Under each rear motor pod of a folding drone, one M5 screw holds the outer end of a soft foam guard, and the same place needs a grip for pulling the folded arm out of its clip with about 40 N. Measured down from the pod's metal foot, which has an M5 thread 12 deep, right through to the arm's carbon tube, an 8 mm distance sleeve ends at 8 mm inside a 17 mm well in the foam, and the foam's underside is at 14 mm; below that there is free air for at least 80 mm. It gets wet and knocked, is held by bare or gloved fingers, and 600 are made a year.

Six hundred small round pieces don't earn a mould, so I turn them from acetal bar, which sheds water and takes knocks.

A spigot of 16, 6 long, enters the foam's well and bears on the sleeve, so the screw clamps solid parts and doesn't crush the guard. Above the grip a 38 mm flange covers the well and holds the foam up. Below it the body narrows to a waist of 28 for the fingers and swells to 40, so a hand doesn't slip off. The end tapers to 26.

The screw's head sits deep inside, at the bottom of a 10 mm bore, with 11 mm of acetal under it. An M5 x 30 then has 11 mm of thread in the foot and ends 1 mm short of the tube. A pull of 40 N at 40 mm below the sleeve is 48 mm below the foot, where the sleeve stands, and makes 1.92 N·m there; on the sleeve's 4 mm radius, it takes 0.48 kN of screw tension to stop it tipping.

The model, in CadQuery:

```python
"""Nozzle stub, the grip under a rear motor pod. z points up, and the pod's foot lies at z = -37."""

import cadquery as cq

GUARD_SEAT = -45
STUB = [(2.75, GUARD_SEAT), (8, GUARD_SEAT), (8, -51), (19, -51), (14, -62), (14, -70), (20, -78), (20, -92), (13, -102), (5, -102), (5, -56), (2.75, -56)]


def make_nozzle_stub():
    # a profile of (radius, height), revolved about the upright axis
    return cq.Workplane("XZ").polyline(STUB).close().revolve(360, (0, 0, 0), (0, 1, 0))


result = make_nozzle_stub()
```
